Design the fixed frame round a hatch on the back of a survey aircraft. It stiffens the cut edge of the shell, seats the gasket and takes the hatch's screws.

Datum: the opening's front edge, on the fuselage axis.
- Opening 193 long; it runs over the crown from flank to flank, down to 27 above the axis.
- Fuselage half width tapers from about 78 to 55 along it, and so does the crown's height.
- Shell and hatch: 1.5 thick, flush.
- Gasket: foam 3 wide, 2 thick, to be squeezed 0.6; it pushes back with 0.045 N/mm.
- Two M3 screws at 12, 38° up each side; two at 181, 66° up.
- The rear pair have a 4 mm shoulder and a 6.4 retaining washer, and must rise 5 when undone.
- Between the screws, a rail inside each flank of the hatch, from 29 to 183, hooks behind the frame's inner edge with 0.1 of play and keeps the flank from springing off the gasket.
- Threads must survive frequent opening.
- IP54, 45 °C. 200 a year.

The frame is a band bonded under the edge of the opening, 8 mm beneath the shell and 7 mm into the opening, 2.4 thick. On the inner 7 mm its face is sunk to 2.9 under the outer skin. The hatch's inside lies at 1.5, which leaves 1.4 for a 2 mm gasket: the 0.6 squeeze asked for.

That squeeze must not depend on how hard someone turns a screw, so the hatch stops on four bosses of 9.5 mm that rise to 1.65 under the outer skin. That is 0.15 clear of a flush hatch: screwed hard down, it sinks by so much and squeezes the gasket 0.75, 0.15 more than asked for but never beyond that. It is 38% of the foam's thickness, which soft closed-cell foam bears, but the brief's flush hatch and 0.6 squeeze are both missed. The bosses must therefore rise 0.15 more, to 1.5 under the outer skin, where the hatch's inside lies; they stand wholly within the opening, so the shell is not in their way. The bosses carry metal M3 inserts. The rear bosses have a 6.9 bore down to 8.2 under the skin, in which the washer can rise, and reach 14.2 deep. Thickened patches, up to 32 across, spread each boss's load into the band.

Everything follows a tapering, curved fuselage and the bosses point four ways, so I sinter it in PA12 rather than mould it.

The part in build123d (millimetres):

```python
"""Rear hatch frame: x to port, y aft from the fuselage's nose, z up from its axis. The brief's datum lies at y = 675."""

import math
from bisect import bisect
from functools import cache
from typing import NamedTuple
from build123d import *

SIDES = (1, -1)  # port, starboard
GLUE = 0.15  # bond line
FAR = 400  # length of a cut that goes right through
HULL_LENGTH, HULL_WALL, HULL_DRAFT = 1280, 1.5, 1
HULL_ROWS = [  # y, half width, height above the axis, depth below it, fullness above, fullness below
    (0, 0, 0, 0, 2, 2), (12, 25, 27, 21, 2.1, 2.1), (40, 46, 51, 38, 2.3, 2.2), (90, 65, 73, 55, 2.5, 2.3),
    (160, 79, 90, 68, 2.6, 2.4), (260, 89, 101, 79, 2.6, 2.4), (380, 93, 103, 88, 2.6, 2.4), (520, 91, 94, 94, 2.6, 2.4),
    (660, 80, 78, 91, 2.6, 2.4), (800, 63, 62, 78, 2.5, 2.3), (940, 46, 48, 59, 2.4, 2.2), (1080, 34, 37, 42, 2.2, 2.1),
    (1180, 28, 30, 31, 2.1, 2), (1255, 24.5, 24.5, 24.5, 2, 2), (1300, 24.5, 24.5, 24.5, 2, 2)]
HULL_STATIONS = (45, 57, 72, 90, 110, 134, 160, *range(190, 1240, 35), 1240, 1255, 1272, 1290)
SEAM_STRIP = (16, 1)  # laps the joint of the two shells from inside


class Hatch(NamedTuple):
    way: int  # 1 on top, -1 in the belly
    front: float
    rear: float
    seam: float  # height of its lower edge, at y = 0
    rise: float  # slope of that edge
    corner: float  # radius of the rear corners
    screws: tuple  # y, angle round the section and kind, on each side
    rail_in: tuple  # its hook rails stop so far from its front and rear edge
    sweep: float = 0  # radius of all four corners, seen from the side


FRONT_HATCH = Hatch(1, 80, 346, 31, 4, 28, ((331, 64, "captive"),), (10, 23))
REAR_HATCH = Hatch(1, 675, 868, 27, 0, 0, ((687, 38, "low"), (856, 66, "captive")), (29, 10))
BELLY_COVER = Hatch(-1, 385, 630, 10, 0, 0, ((397, 36, "thumb"), (618, 40, "thumb")), (23, 23), 22)
FRONT_HATCH_HALF = 91
FRAME_LAP = 8
FRAME_LIP = 7
FRAME_WALL = 2.4
FRAME_BOSS = 9.5
DOUBLER_D, DOUBLER_DEPTH, DOUBLER_IN = 32, 6, 14  # under each boss
GASKET_DEPTH = 1.4
MAGNET_Y, MAGNET_ANGLE, MAGNET_D, MAGNET_H = 92, 75, 12, 3  # two pairs of 26 N hold the front hatch's nose against 22 N of gasket and suction
SHOULDER_D = 4
CAPTIVE_SINK = 6.4
RETAINER = (6.4, 0.8)


def hand(side, place):
    """The place itself to port, its mirror image to starboard."""
    if side > 0:
        return place
    plane = Plane(place)
    o, x, z = plane.origin, plane.x_dir, plane.z_dir
    return Location(Plane((-o.X, o.Y, o.Z), (x.X, -x.Y, -x.Z), (-z.X, z.Y, z.Z)))


def both(*places):
    return [hand(side, place) for side in SIDES for place in places]


def curve(points):
    return Edge.make_spline([Vector(p) for p in points], parameters=list(range(len(points))))


def closed(*runs):
    """A wire through each run of points in turn, with straight lines between the runs."""
    edges = []
    for run, following in zip(runs, runs[1:] + runs[:1]):
        if len(run) > 1:
            edges.append(curve(run))
        if (Vector(run[-1]) - Vector(following[0])).length > 1e-6:
            edges.append(Edge.make_line(run[-1], following[0]))
    return Wire(edges)


def block(x0, x1, y0, y1, z0, z1):
    return Solid.make_box(x1 - x0, y1 - y0, z1 - z0, Plane((x0, y0, z0)))


def rod(place, d, start, end):
    return place * Solid.make_cylinder(d / 2, end - start, Plane.XY.offset(start))


def cut(*solids):
    for solid in solids:
        add(solid, mode=Mode.SUBTRACT)


def keep(solid):
    add(solid, mode=Mode.INTERSECT)


def oval(angle, fullness):
    """A point of the unit section: fullness 2 is a circle, more is squarer."""
    c, s = math.cos(math.radians(angle)), math.sin(math.radians(angle))
    r = (abs(c) ** fullness + abs(s) ** fullness) ** (-1 / fullness)
    return r * c, r * s


@cache
def hull_row(y):
    """The fuselage's sizes at y, on a curve through its rows that never overshoots them."""
    at = [math.sqrt(row[0]) for row in HULL_ROWS]
    k = min(bisect(at, math.sqrt(y)), len(at) - 1) - 1
    step = at[k + 1] - at[k]
    t, sizes = (math.sqrt(y) - at[k]) / step, []
    for column in list(zip(*HULL_ROWS))[1:]:
        rates = [(b - a) / (q - p) for a, b, p, q in zip(column, column[1:], at, at[1:])]
        slopes = [rates[0], *(2 * p * q / (p + q) if p * q > 0 else 0 for p, q in zip(rates, rates[1:])), rates[-1]]
        sizes.append((1 + 2 * t) * (1 - t) ** 2 * column[k] + t * t * (3 - 2 * t) * column[k + 1]
                     + step * t * (1 - t) * ((1 - t) * slopes[k] - t * slopes[k + 1]))
    return sizes


def hull_skin(y, angle, way):
    half, top, bottom, full_top, full_bottom = hull_row(y)
    x, z = oval(angle, full_top if way > 0 else full_bottom)
    z *= top if way > 0 else bottom
    return Vector(x * (half - z * math.tan(math.radians(HULL_DRAFT))), y, way * z)


@cache
def hull_normal(y, angle, way):
    along = hull_skin(y + 0.05, angle, way) - hull_skin(y - 0.05, angle, way)
    return along.cross(hull_skin(y, angle + 0.05, way) - hull_skin(y, angle - 0.05, way)).normalized() * way


def hull_point(y, angle, way, depth=0):
    """The point of the section at y that lies depth under the skin."""
    normal = hull_normal(y, angle, way)
    return hull_skin(y, angle, way) - Vector(normal.X, 0, normal.Z) * (depth / (normal.X ** 2 + normal.Z ** 2))


def on_hull(y, angle, way=1):
    """A frame on the skin, its z outward."""
    normal = hull_normal(y, angle, way)
    return Location(Plane(hull_skin(y, angle, way), Vector(0, 1, 0).cross(normal), normal))


@cache
def half_hull(way, depth, past=3):
    """The upper or lower half, running on by an angle past the parting plane."""
    angles = [(180 + 2 * past) * k / 18 - past for k in range(19)]
    return Solid.make_loft([closed([hull_point(y, a, way, depth) for a in angles]) for y in HULL_STATIONS])


def hatch_place(hatch):
    """Its seam lies in z = 0, its crown toward +z."""
    return Rot(0, 0 if hatch.way > 0 else 180, 0) * Pos(0, 0, hatch.seam) * Rot(hatch.rise, 0, 0)


def hatch_zone(hatch, grow):
    """All that the hatch takes from the skin, grown or shrunk at its edges."""
    half = FRONT_HATCH_HALF if hatch.corner else FAR / 2
    zone = block(-half - grow, half + grow, hatch.front - grow, hatch.rear + grow, -grow, FAR)
    if hatch.corner:
        zone = zone.fillet(hatch.corner + grow, zone.edges().filter_by(Axis.Z).group_by(Axis.Y)[-1])
    if hatch.sweep:
        zone = zone.fillet(hatch.sweep + grow, zone.edges().filter_by(Axis.X).group_by(Axis.Z)[0])
    return hatch_place(hatch) * zone


def hatch_screws(hatch):
    return both(*(on_hull(y, angle, hatch.way) for y, angle, _ in hatch.screws))


def screw_kinds(hatch):
    return [kind for _ in SIDES for *_, kind in hatch.screws]


def insert_depth(kind):
    return INSERT_DEPTH + CAPTIVE_SINK * (kind == "captive")


MAGNETS = both(on_hull(MAGNET_Y, MAGNET_ANGLE))
STRIP_DEPTH = HULL_WALL + GLUE + SEAM_STRIP[1]
INSERT_DEPTH = HULL_WALL + 0.3  # from the skin to a hatch screw's insert
hatch = REAR_HATCH

magnets, floor = MAGNETS if hatch is FRONT_HATCH else [], -INSERT_DEPTH - 2 * MAGNET_H - 0.1
inserts = [(place, insert_depth(kind)) for place, kind in zip(hatch_screws(hatch), screw_kinds(hatch))]
bosses = [*(rod(place, FRAME_BOSS, -depth - 6, 0) for place, depth in inserts), *(rod(place, MAGNET_D + 5, floor - 1.5, 0) for place in magnets)]
doublers = [rod(place, DOUBLER_D, -DOUBLER_DEPTH, 0) - hatch_zone(hatch, -DOUBLER_IN) for place in (*hatch_screws(hatch), *magnets)]
with BuildPart() as frame:
    add(hatch_zone(hatch, FRAME_LAP) - hatch_zone(hatch, -FRAME_LIP))
    cut(half_hull(hatch.way, HULL_WALL + GLUE + FRAME_WALL))
    add(doublers)
    cut(hatch_zone(hatch, 0) - half_hull(hatch.way, HULL_WALL + GASKET_DEPTH))
    add(bosses)
    keep(half_hull(hatch.way, HULL_WALL + GLUE))
    cut(*(rod(place, 4, -depth - 7, 0) for place, depth in inserts))
    cut(*(rod(place, (RETAINER[0] if depth > INSERT_DEPTH else SHOULDER_D) + 0.5, -depth - 0.05, 0) for place, depth in inserts))
    if hatch is BELLY_COVER:  # rebate for the seam strips
        cut(block(-FAR, FAR, 0, HULL_LENGTH, -SEAM_STRIP[0] / 2 - 0.3, 0) - half_hull(-1, STRIP_DEPTH + GLUE))
    for place in magnets:
        cut(rod(place, MAGNET_D + 0.4, floor, 0), rod(place, MAGNET_D + 2.5, -INSERT_DEPTH - MAGNET_H, 0))

result = frame.part
```
